- The straight middle of a boom that holds a robot's tool hose clear of its forearm; 400 a year.
- Datum: the face of the foot's tab. The head's tab is parallel to it, 265 mm away. Both are 6 mm steel, and the tube is welded to them all round.
- A sleeve with a 28 mm bore and 70 mm length goes over it, from 189 to 259 mm, and is welded too.
- The hose pulls at a point 343 mm from the datum, measured along the boom: up to 290 N if it snags, square to the boom, up or down.
- The boom swings with the forearm, in dusty halls.

Between two parallel tabs a length of round tube needs only two square saw cuts. The sleeve's bore sets 28 mm outside, and I choose a wall of 2.5 mm, thick enough to weld easily. At the root a snag gives 290 × 343 = 100 N·m, and 100,000 / 1,174 = 85 MPa. Plain S235 carries that almost three times over, and welds without care.

Both ends are closed by the tabs, so hot air would blow through the last of the weld. A 4 mm vent, 30 mm from the foot, lets it out. It is drilled through one wall only, on the underside, where the hose's weight presses the metal together. A snag upward pulls it apart there: 290 × 313 = 91 N·m gives 77 MPa in the plain tube, and about three times that, 230 MPa, at the very edge of the hole. That is just within the 235 MPa at which S235 yields, and comes only with a snag.

The model, in CadQuery:

```python
"""Boom tube. It stands on the foot's tab at z = 0, and its underside looks toward -x."""

import cadquery as cq

BOOM_LONG = 265
BOOM_D = 28
BOOM_WALL = 2.5

vent = cq.Workplane("YZ", origin=(-BOOM_D / 2, 0, 30)).circle(4 / 2).extrude(5)

tube = (
    cq.Workplane("XY")
    .circle(BOOM_D / 2)
    .circle(BOOM_D / 2 - BOOM_WALL)
    .extrude(BOOM_LONG)
    .cut(vent)
)

result = tube
```
